A 3 mm aluminium deck on the platform has two long openings down its middle, and its edges there hang free. People step on them. We want short supports under those edges at eight places, so 480 a year.

From the machine's middle plane: the deck's bearers are 40 mm square steel tubes with inner faces at 230 mm and tops against the deck's underside. The deck's edge is at 130 mm beside the mast and at 95 mm beside the pump. The mast's moving stages pass at 100 mm, and the 30 mm gap to them must stay free for fingers. One cable rises close by, its outer side at 123 mm.

Count on a 1 kN step at the very edge. Nothing can be propped from below. The space is damp.

With no prop below, this is a cantilever from the bearer. The same 40 × 40 × 2 tube in S235 puts its top level with the bearer's, so the deck lies flat on both, and it needs no extra stock.

It is sawn to two lengths. The four beside the mast are 100 mm long and reach from 230 to 130 mm. That supports the deck right to its edge there without narrowing the finger gap, and it leaves the cable 7 mm. Beside the pump this length would let the sheet overhang by 35 mm, and that is too far: a 1 kN step at the edge puts 35 N·m on the 3 mm sheet, or 233 MPa over a foot's width of 100 mm, and 5052-H32 yields at about 190 MPa. The four beside the pump are therefore 135 mm long and reach the edge at 95 mm. They clear the pump's mounting plate by 5 mm.

The worst step is at the pump's edge: 1 kN × 135 mm = 135 N·m, or 39 MPa on 3.5 cm³. The free end stays open, so the tube needs no vent. It is welded to the bearer and painted with the frame.

The part in build123d (millimetres):

```python
"""Deck stub. It reaches from a deck bearer to the deck's edge, and PLACE sets its length: beside the pump or beside the mast.

It is drawn upright: z = 0 is the bearer's inner face, and +z points to the machine's middle plane.
"""

from build123d import *

TUBE = 40
TUBE_T = 2
DECK_BEARER_Y = 250
FINGER_GAP = 30
STAGE_W = 200
DECK_EDGE_Y = {"mast": STAGE_W / 2 + FINGER_GAP, "pump": 95}
PLACE = "pump"  # "mast" gives the shorter stub


def hollow_section(size, plane=Plane.XY):
    """Cold-formed hollow section to EN 10219."""
    w, h, wall = size
    with BuildSketch(plane) as sketch:
        RectangleRounded(w, h, 2 * wall)
        RectangleRounded(w - 2 * wall, h - 2 * wall, wall, mode=Mode.SUBTRACT)
    return sketch.sketch


FRAME_TUBE = (TUBE, TUBE, TUBE_T)

with BuildPart() as p:
    extrude(hollow_section(FRAME_TUBE), DECK_BEARER_Y - TUBE / 2 - DECK_EDGE_Y[PLACE])

result = p.part
```
